- Fixes a formed ABS cover, about 2 kg, to a steel plate that lies square to the cover's side wall. Four share the job.
- Datum: a screw axis, where it meets the plate's rear face.
- Plate: 8 mm thick, threaded M4 there.
- Cover wall: its inner face is 22 mm outward of the axis at the plate and 21 mm at 18 mm behind it. From 18.8 mm on it curves inward.
- The screw is driven from behind, through a 10 mm hole in the cover.
- No fixing may show on the cover's side.
- Knocks from passing trolleys; indoors.
- 800 pieces a year.

With no screw allowed through the side, this is an angle piece: bonded to the wall, screwed to the plate. I make it of ABS, like the cover, so one solvent adhesive suits both.

The bonded face is 24 mm long and 18 high, 430 mm², and ends just before the wall curves. It leans with the wall by about 3° and leaves 0.05 mm for adhesive. The foot is 10 mm thick, so an M4 × 16 screw gets 6 mm into the plate. A slope thickens the corner between foot and wall, where a knock would open it.

A mill would need two set-ups, one for the outline and one for the hole; a printer makes both in one go. The lug is printed on its side, so the layers run round the corner and a pull on the cover doesn't peel them apart.

The part in CadQuery (millimetres):

```python
"""Dome lug."""

import cadquery as cq

WALL = 3
HOUSING_Y = 260
FRAME_DEPTH = 38
BAND_X, CREASE = -108, 0.4                      # where band meets dome; inside, the crease lies this share of a wall nearer the rim
DOME = [(BAND_X, 256, 286, 60), (-150, 243, 265, 88), (-195, 221, 234, 122), (-230, 196, 202, 147), (-260, 166, 166, 160)]
CHASSIS_X, CHASSIS_T = -80, 8
CHASSIS_BACK = CHASSIS_X - CHASSIS_T
CLEAR = {3: 3.4, 4: 4.5, 5: 5.5, 6: 6.6, 8: 9, 10: 11, 12: 13.5}        # ISO 273 medium

DOME_HOLES = [(-232, 106), (-232, -106), (232, 166), (232, -106)]


def make_dome_lug():
    """Bonded to the dome's band; its origin is on its screw, at the chassis."""
    y, rim = abs(DOME_HOLES[0][0]), (-FRAME_DEPTH - 0.5 + WALL, HOUSING_Y - WALL)
    wall = lambda x: rim[1] + (DOME[0][1] - WALL - rim[1]) * (CHASSIS_BACK + x - rim[0]) / (BAND_X + CREASE * WALL - rim[0]) - y - 0.05
    return (
        cq.Workplane("XY")
        .polyline([(0, -8), (0, wall(0)), (-18, wall(-18)), (-18, 13), (-10, 7), (-10, -8)])
        .close()
        .extrude(12, both=True)
        .cut(cq.Workplane("YZ").circle(CLEAR[4] / 2).extrude(-10))
    )


result = make_dome_lug()
```
